- The right half of a flying car prototype's stern skin; one needed a year.
- Coordinates: x left, y aft, z up, from the centreline midway between front and rear rotors.
- Ahead: the next panel's edge, set in by 2.66, reaches 18 behind this one from y 940.
- On the centreline it meets a left half of opposite hand. Their common edge passes about y 1340, z 780; y 1480, z 890; and y 1875, z 1315. Straps are bonded behind this joint and the roof's.
- Above: the roof's edge rests along z 1315.5 aft of about y 1520; ahead of that, the rotor's guard ring passes 1.5 higher. The belly is open to y 1000.
- A rotor of 595 radius turns above, about x -1050, y 1130. Its downwash must pass freely.
- A fin's tenon, 50 × 2, enters at about y 1020, z 1080, rising aft at 18°, and is bonded into a cleat behind the skin.
- A vent shared with the panel ahead has corners (y, z) 1350, 897; 905, 890; 815, 790; 985, 625; 1170, 735.
- Indoors; only air and handling loads.

A closed, rounded stern would have to come off its plug in two directions. As a half, this panel pulls off sideways, so vacuum forming in ABS works. The 2.5 mm is the finished wall: the skin has about 1.4 times the area of its side view, which alone asks for 3.5 mm, and the plug's flanks stretch the sheet further, so it must start at about 4 mm.

A smooth round tail would run parallel to that pull at the centreline. I let the two halves meet at a slight ridge instead, which leaves draft right up to the edge. The edge stops 0.08 mm short of the centreline, half a glue line.

Near the top the side is scooped to a radius of 648 mm about the rotor's axis, 53 mm outside the blade tips, to leave the downwash its way. The front edge is plain and covers the neighbour's lap.

The router then cuts the vent, the end of the belly opening and a slot about 62 × 9 mm for the fin. The slot leaves 6 mm at each end of the tenon, so the fin can be set true before it is bonded.

CAD program (FreeCAD, mm):

```python
"""Right tail panel."""

import math
import FreeCAD as App
import Part
from FreeCAD import Vector

ROTOR_X, ROTOR_Y = 1050, 1130
RING_Z, RING_H = 1385, 136
SHOULDER_WALL = 1.2
RING_BOTTOM = RING_Z - RING_H / 2
BOND = 0.16  # glue line
SKIN = 2.5
KEEL_LINE, WAIST = 245, RING_BOTTOM - SHOULDER_WALL - 2 * BOND
STATIONS = (-2100, -1750, -1400, -1000, -550, -100, 300, 700, 1100, 1800)
LEVELS = (300, 500, 750, 980, 1150, 1320)
HALF_BREADTHS = (  # one row a station, one column a level
    (175, 225, 315, 380, 425, 470),
    (175, 255, 326, 378, 438, 515),
    (230, 282, 330, 396, 485, 570),
    (285, 310, 342, 440, 560, 715),
    (298, 338, 374, 440, 600, 860),
    (285, 322, 355, 430, 578, 815),
    (270, 308, 342, 416, 570, 797),
    (247, 277, 304, 362, 518, 713),
    (212, 231, 257, 298, 401, 500),
    (175, 172, 172, 185, 255, 361))
PROFILE_LEVELS = (300, 380, 460, 560, 700, 850, 1050, 1200, 1320)
TAIL_PROFILE = (1060, 1119, 1169, 1232, 1348, 1485, 1666, 1789, 1883)
TAIL_ROUND, BILGE_ROUND = (420, 2.1), (150, 2.55)  # length, fullness
CENTRE_DRAFT = 55  # the halves meet at a slight ridge
STERN_RISE, STERN_TO = 203, 950
POD_X, POD_Y, POD_Z, POD_SLOPE = 655, 410, 425, -0.12
POD_AFT, POD_UP, POD_DOWN, POD_BLEND = 680, 570, 470, 260
SCOOP_TOP, SCOOP_TAPER, SCOOP_BLEND = 648, 0.1, 26
SEAM = 940
OVER_LAP = (-36, -18, -5, 0, 8, 18, 30, 50)  # the panel's stations, from the seam
TAIL_VENT = ((1350, 897, 14), (905, 890, 110), (815, 790, 70), (985, 625, 40), (1170, 735, 500))
BELLY = ((80, -2042, 30), (80, -1600, 900), (135, -1200, 900), (135, -60, 120), (400, 110, 150), (525, 190, 90), (525, 640, 110), (250, 900, 300), (150, 1000, 60))
BELLY_TOP = 620
FIN_ROOT, FIN_RAKE, FIN_DROOP, FIN_SHEET = Vector(365, 590, 945), 18, 15, 2
FIN_TENON = 450
TENON = (50, 18)
UP = Vector(0, 0, 1)
AFT = Vector(0, 1, 0)
LEFT = Vector(1, 0, 0)


def outline(corners):
    """A flat face from corners (u, v, radius)."""
    points, bends = [Vector(u, v, 0) for u, v, _ in corners], []
    for k, (_, _, radius) in enumerate(corners):
        at = points[k]
        back = (points[k - 1] - at).normalize()
        ahead = (points[(k + 1) % len(points)] - at).normalize()
        half = math.acos(max(back.dot(ahead), -1)) / 2
        middle = at + (back + ahead).normalize() * (radius / math.sin(half) - radius)
        bends.append((at + back * (radius / math.tan(half)), middle, at + ahead * (radius / math.tan(half))))
    edges = []
    for arc, following in zip(bends, bends[1:] + bends[:1]):
        edges.append(Part.Arc(*arc).toShape())
        edges.append(Part.makeLine(arc[2], following[0]))
    return Part.Face(Part.Wire(edges))


def both_sides(half):
    """The whole of an outline that is symmetric about x = 0, from its left half."""
    return [*half, *((-x, y, radius) for x, y, radius in reversed(half))]


def side_cut(corners):
    """A cutter through the left side, from its outline (y, z, radius)."""
    face = outline(corners)
    face.Placement = App.Placement(Vector(-10, 0, 0), App.Rotation(Vector(1, 1, 1), 120))
    return face.extrude(LEFT * ROTOR_X)


def faired(knots, values, t):
    """The value at t on a fair curve through a row of offsets."""
    i = min(max(sum(k <= t for k in knots) - 1, 0), len(knots) - 2)

    def slope(k):
        a, b = max(k - 1, 0), min(k + 1, len(knots) - 1)
        return (values[b] - values[a]) / (knots[b] - knots[a])

    step = knots[i + 1] - knots[i]
    s = (t - knots[i]) / step
    return (1 + 2 * s) * (1 - s) ** 2 * values[i] + s * s * (3 - 2 * s) * values[i + 1] + step * s * (1 - s) * ((1 - s) * slope(i) - s * slope(i + 1))


def blend(a, b, width):
    """The smaller of two sizes, with a fillet where they cross."""
    return min(a, b) - width * max(1 - abs(a - b) / width, 0) ** 3 / 6


def rounding(inset, length, fullness):
    return (1 - (1 - min(max(inset / length, 0), 1)) ** fullness) ** (1 / fullness)


def waterline(level):
    return faired(PROFILE_LEVELS, TAIL_PROFILE, level), [faired(LEVELS, row, level) for row in HALF_BREADTHS]


def side_point(y, level, line):
    """The left side's outer face at the stern: cabin, wheel pod, rounded end and bilge, and the scoop under the ring."""
    tail, breadths = line
    along, up = y - POD_Y, level - POD_Z - POD_SLOPE * (y - POD_Y)
    pod = POD_X * (1 - abs(along / POD_AFT) ** 2.3 - abs(up / (POD_UP if up > 0 else POD_DOWN)) ** 2.6)
    x = -blend(-faired(STATIONS, breadths, y), -pod, POD_BLEND)
    x = (x + CENTRE_DRAFT) * rounding(tail - y, *TAIL_ROUND) * rounding(level - KEEL_LINE, *BILGE_ROUND) - CENTRE_DRAFT
    rise = STERN_RISE * (y / STERN_TO) ** 2
    z = level + rise * (max(WAIST - level, 0) / (WAIST - KEEL_LINE)) ** 3
    scoop = SCOOP_TOP - SCOOP_TAPER * (WAIST - z)
    x = blend(x, ROTOR_X - math.sqrt(max(scoop ** 2 - (y - ROTOR_Y) ** 2, 0)), SCOOP_BLEND)
    return x, y, z


def spaced(points, count):
    """Points at even steps along a traced line."""
    run = [0]
    for a, b in zip(points, points[1:]):
        run.append(run[-1] + math.dist(a, b))
    found = []
    for k in range(count):
        s = run[-1] * k / (count - 1)
        i = min(sum(r <= s for r in run), len(run) - 1)
        a, b = Vector(*points[i - 1]), Vector(*points[i])
        found.append(a + (b - a) * ((s - run[i - 1]) / (run[i] - run[i - 1])))
    return found


def side_row(level, steps=240):
    """One waterline of the panel, from the tail to its front seam."""
    line = waterline(level)
    tip, to = line[0], SEAM + OVER_LAP[-1]
    traced = [side_point(tip + (to - tip) * (k / steps) ** 2, level, line) for k in range(steps + 1)]
    front = [Vector(*side_point(SEAM + step, level, line)) for step in OVER_LAP[:-1]]
    return [*spaced(traced, 47 - len(front)), *front[::-1]]


def side_net():
    """The control net of the panel, with a margin for trimming."""
    net = []
    for k in range(56):
        s = k / 55
        net.append(side_row(KEEL_LINE + 4 + (WAIST + 6 - KEEL_LINE) * s ** 2 / (s + 0.12) * 1.12))
    return net


def inward(net, depth):
    """The same net, set in by a wall."""
    rows, columns = len(net) - 1, len(net[0]) - 1
    normals = [[(net[min(i + 1, rows)][j] - net[max(i - 1, 0)][j]).cross(net[i][min(j + 1, columns)] - net[i][max(j - 1, 0)]).normalize()
                for j in range(columns + 1)] for i in range(rows + 1)]
    depth *= math.copysign(1, normals[rows // 2][columns // 2].dot(LEFT))
    return [[p - n * depth for p, n in zip(*row)] for row in zip(net, normals)]


def strake(row, spans=4):
    """A fair curve along a row of the net, in short lengths."""
    def end(a, b, c):
        return [(a + b * 4 + c) * (1 / 6), (b * 2 + c) * (1 / 3)]

    edges = []
    for k in range(0, len(row) - 3, spans):
        p = row[k:k + spans + 3]
        poles = [*end(*p[:3]), *p[2:-2], *end(*p[:-4:-1])[::-1]]
        curve = Part.BSplineCurve()
        curve.buildFromPolesMultsKnots(poles, [4] + [1] * (spans - 1) + [4], [float(t) for t in range(spans + 1)], False, 3)
        edges.append(curve.toShape())
    return edges


def sheet_on(net, wall=SKIN):
    """A skin of even wall, lofted through one thin closed section for each row of its net."""
    rows = [(strake(a), strake(b)) for a, b in zip(net, inward(net, wall))]
    sections = []
    for a, b in rows:
        back = Part.makeLine(a[-1].valueAt(a[-1].LastParameter), b[-1].valueAt(b[-1].LastParameter))
        front = Part.makeLine(b[0].valueAt(b[0].FirstParameter), a[0].valueAt(a[0].FirstParameter))
        sections.append(Part.Wire([*a, back, *b[::-1], front]))
    caps = [Part.makeRuledSurface(*pair) for k in (0, -1) for pair in zip(*rows[k])]
    loft = Part.makeLoft(sections, False, False, False, 8)
    skin = Part.makeCompound(loft.Faces + [face for cap in caps for face in cap.Faces])
    skin.sewShape()
    return Part.makeSolid(skin.Shells[0])


def stern_skin(sheet, start, way):
    """How far from a point inside the stern a line leaves the skin."""
    line = Part.makeLine(start - way * 250, start + way * 250)
    return max((v.Point - start).dot(way) for v in line.common(sheet).Vertexes)


def fin_slot(sheet):
    """The outline of the slot for the fin's tenon, seen from the side."""
    # the middle of the left fin: its chord and its span
    rake = App.Rotation(LEFT, FIN_RAKE)
    chord = rake.multVec(AFT)
    span = App.Rotation(chord, FIN_DROOP).multVec(LEFT)
    normal = chord.cross(span)
    half = TENON[0] / 2 + 6
    ends = []
    for along in (FIN_TENON - half, FIN_TENON + half):
        # where the fin's root edge lies on the skin
        at = FIN_ROOT + chord * along
        root = max(stern_skin(sheet, at + normal * (side * FIN_SHEET / 2), span) for side in (-1, 1)) + 0.7 * BOND
        ends.append(at + span * (root - SKIN / 2))
    a, b = ends
    across = rake.multVec(UP) * 4.5
    return [(p.y, p.z, 4) for p in (a - across, b - across, b + across, a + across)]


sheet = sheet_on(side_net())
cuts = [side_cut(TAIL_VENT), side_cut(fin_slot(sheet)), outline(both_sides(BELLY)).extrude(UP * BELLY_TOP)]

y0 = SEAM + BOND / 2
panel = sheet.common(Part.makeBox(ROTOR_X - BOND / 2, 2400 - y0, WAIST - KEEL_LINE, Vector(BOND / 2, y0, KEEL_LINE)))
for cut in cuts:
    panel = panel.cut(cut)
panel = max(panel.Solids, key=lambda solid: solid.Volume)

result = panel.mirror(Vector(0, 0, 0), LEFT)
Part.show(result)
```
